Datum: x = 0 at the face of a holder block that a syringe's flange rests on, positive toward the plunger; y from the syringe's axis; z from the deck.

- Job: trap the flange against that face, so that the barrel stays put while the plunger is pulled.
- Flanges: 1 to 4.5 mm thick.
- Barrels, 6.5 to 42 mm across, lie in a 90° V with its bottom at z = 14. The plunger must pass and be laid in from above.
- Block: flat side seats at y = -44.5 and +35.5, from z = 18.5 up and at least 17.5 mm back from the face, the lower back corner rounded to a radius of 6.5 mm. Each has an M4 thread at x = -7, z = 25.5, for a thumbscrew with a 7.8 mm collar.
- Through the part run 6 mm rods at y = -18 and +18 and a 6.35 mm screw at y = -30.5, all at z = 15.5.
- Load: 75 N along x from a 60 mL syringe, whose flange bears about 16 mm either side of the axis; less from smaller ones.
- Wiped with water and ethanol; 3,000 a year.

The part has to slide with the flange's thickness and then lock. A web with two ears bent back along the block does both, in one piece of 1.5 mm stainless sheet, laser cut, bent and blackened.

The ears stand 80.3 mm apart over seats 80 mm apart. This leaves 0.15 mm a side for the bends, and the thumbscrews spring the ears shut. Slots 4.5 mm wide let the gap open to 5 mm.

The web has the same 90° V as the block, 0.5 mm lower, so it clears the plunger but catches the flange beside it. Holes of 8 and 12 mm clear rods and screw.

Under the V remains a strip 12 mm high, the weakest section. With 75 N shared by the V's two sides, 16 mm off the axis, and the ears taken as hinged, it sees about 890 N mm / 4.5 mm³ = 200 N/mm², just under the proof stress. The clamped ears relieve it, but there is little to spare.

CAD program (CadQuery, mm):

```python
"""Flange bracket. Here x = 0 is the web's inner face, which in use stands a flange's thickness off the block's face; y and z are as in the brief."""

import cadquery as cq

M4_CLEAR = 4.5
BRACKET_T = 1.5
REAR_Y, SCREW_Y, ROD_Y, ROD_Z = -46, -30.5, 18, 15.5
HOLDER_FRONT = 37
VEE_Z = 14  # 90 degrees, for barrels 6.5 to 42 across: ISO 7886 syringes to 60 mL, and 140 mL
THUMB_X = -7
THUMB_Z = 25.5
RECESS = 1.5
FLANGE_GAP_MOST = 5
EAR_L, EAR_H, BRACKET_FOOT, BRACKET_WAIST = 16.5, 13, 1.5, 7
EAR_PLAY = 0.15  # for the bends; the thumbscrews spring the ears shut
EAR_HALF = (HOLDER_FRONT - REAR_Y) / 2 - RECESS + EAR_PLAY
HOLDER_MID = (HOLDER_FRONT + REAR_Y) / 2
STUD_D = 4


def bracket_strap():
    """Sheet bent square at both ends, with a slotted ear beyond each bend."""
    inside = (
        cq.Workplane(origin=(-EAR_L - BRACKET_T, HOLDER_MID, THUMB_Z))
        .box(EAR_L + BRACKET_T, 2 * EAR_HALF, 2 * EAR_H, centered=(False, True, True))
        .edges("|Z and >X")
        .fillet(BRACKET_T)
    )
    slots = (
        cq.Workplane("XZ", origin=(THUMB_X - FLANGE_GAP_MOST / 2 + (M4_CLEAR - STUD_D) / 2, 0, THUMB_Z))
        .slot2D(FLANGE_GAP_MOST + M4_CLEAR, M4_CLEAR)
        .extrude(2 * EAR_HALF, both=True)
    )
    return (
        cq.Workplane(origin=(-EAR_L, HOLDER_MID, THUMB_Z))
        .box(EAR_L + BRACKET_T, 2 * (EAR_HALF + BRACKET_T), EAR_H, centered=(False, True, True))
        .edges("|Z and >X")
        .fillet(2 * BRACKET_T)
        .cut(inside)
        .edges("|Y and <X")
        .fillet(EAR_H / 2 - 1)
        .cut(slots)
    )


def bracket_plate():
    """The flange bracket between its two bends, down to its foot."""
    width = HOLDER_FRONT - REAR_Y - 2 * BRACKET_WAIST
    height = THUMB_Z + EAR_H / 2 - BRACKET_FOOT
    return (
        cq.Workplane(origin=(0, HOLDER_MID, BRACKET_FOOT))
        .box(BRACKET_T, width, height, centered=(False, True, False))
        .edges("|X")
        .fillet(1)
    )


vee = (
    cq.Workplane("YZ")
    .polyline([(0, VEE_Z - 0.5), (40, VEE_Z + 39.5), (-40, VEE_Z + 39.5)])
    .close()
    .extrude(BRACKET_T)
)
rod_holes = cq.Workplane("YZ").pushPoints([(-ROD_Y, ROD_Z), (ROD_Y, ROD_Z)]).circle(4).extrude(BRACKET_T)
screw_hole = cq.Workplane("YZ").center(SCREW_Y, ROD_Z).circle(6).extrude(BRACKET_T)

result = bracket_strap().union(bracket_plate()).cut(vee).cut(rod_holes).cut(screw_hole)
```
